This is the top plate of an instrument chassis in a closed glass sphere of 202 mm inner radius; its upper face lies 90 mm above the centre. It stands on four M5-tapped posts at 142 mm radius, on the x and y axes. Three boards go on it on press-in standoffs that take 4.2 mm holes, 5 mm in from the boards' edges: 100 × 96 mm centred at (0, −52), 80 × 60 at (−52, 42) and 100 × 70 at (58, 45). The first gives off 5 W through a 60 × 30 mm pad. Cable bundles need grommets for 20 mm holes at (−16, −116) and (0, 100), and a gauge has an M10 stud at (100, −50). Four foam bumpers, 20 mm radially by 30, sit at 163 mm radius on the same axes as the posts. Fifty a year.

There is no moving air to cool the boards, so the plate has to spread the heat. In 3 mm aluminium, 5 W flowing from the pad to the rim costs only about 4 °C: 5 × ln(174/24) / (2π × 138 × 0.003). A plastic plate would keep the heat under the chargers.

5052-H32 sheet is soft enough for press-in standoffs, and laser cutting needs no tool. The standoffs' holes are then drilled to size in a jig.

The bumpers reach over 173 mm at their corners, so the radius is 174 mm. The rim is then 196 mm from the sphere's centre, 6 mm clear of the glass.

There are twelve 4.2 mm holes for standoffs, four of 5.5 mm for the posts' screws, two of 20 mm for the grommets and one of 11 mm for the gauge.

The model, in FreeCAD:

```python
"""Deck. Its underside lies at z = 0, which is 87 mm above the sphere's centre."""

from math import cos, radians, sin
import FreeCAD as App
import Part
from FreeCAD import Vector

CLEAR = {3: 3.4, 4: 4.5, 5: 5.5, 6: 6.6, 8: 9, 10: 11, 12: 13}  # clearance holes, ISO 273
DECK_R = 174
DECK_T = 3
POST_R = 142
POST_AZIMUTH = (0, 90, 180, 270)
STANDOFF_D = 4.2
BOARD_INSET = 5
BOARDS = {"Recorder board": ((100, 96), (0, -52)), "Digitiser board": ((80, 60), (-52, 42)), "Release board": ((100, 70), (58, 45))}  # size, place
DECK_HOLE_D, DECK_HOLES = 20, ((-16, -116), (0, 100))
GAUGE_AT = (100, -50)
GAUGE_THREAD = 10


def polar(r, azimuth, z=0):
    return (r * cos(radians(azimuth)), r * sin(radians(azimuth)), z)


POSTS = [polar(POST_R, azimuth)[:2] for azimuth in POST_AZIMUTH]
BOARD_HOLES = {name: [(a * (size[0] / 2 - BOARD_INSET), b * (size[1] / 2 - BOARD_INSET)) for a in (1, -1) for b in (1, -1)] for name, (size, _) in BOARDS.items()}
STANDOFFS = [(BOARDS[name][1][0] + x, BOARDS[name][1][1] + y) for name in BOARDS for x, y in BOARD_HOLES[name]]

deck = Part.makeCylinder(DECK_R, DECK_T)
holes = []
for d, places in ((CLEAR[5], POSTS), (STANDOFF_D, STANDOFFS), (DECK_HOLE_D, DECK_HOLES), (CLEAR[GAUGE_THREAD], [GAUGE_AT])):
    for x, y in places:
        holes.append(Part.makeCylinder(d / 2, DECK_T + 2, Vector(x, y, -1)))
deck = deck.cut(holes)

result = deck
Part.show(result)
```
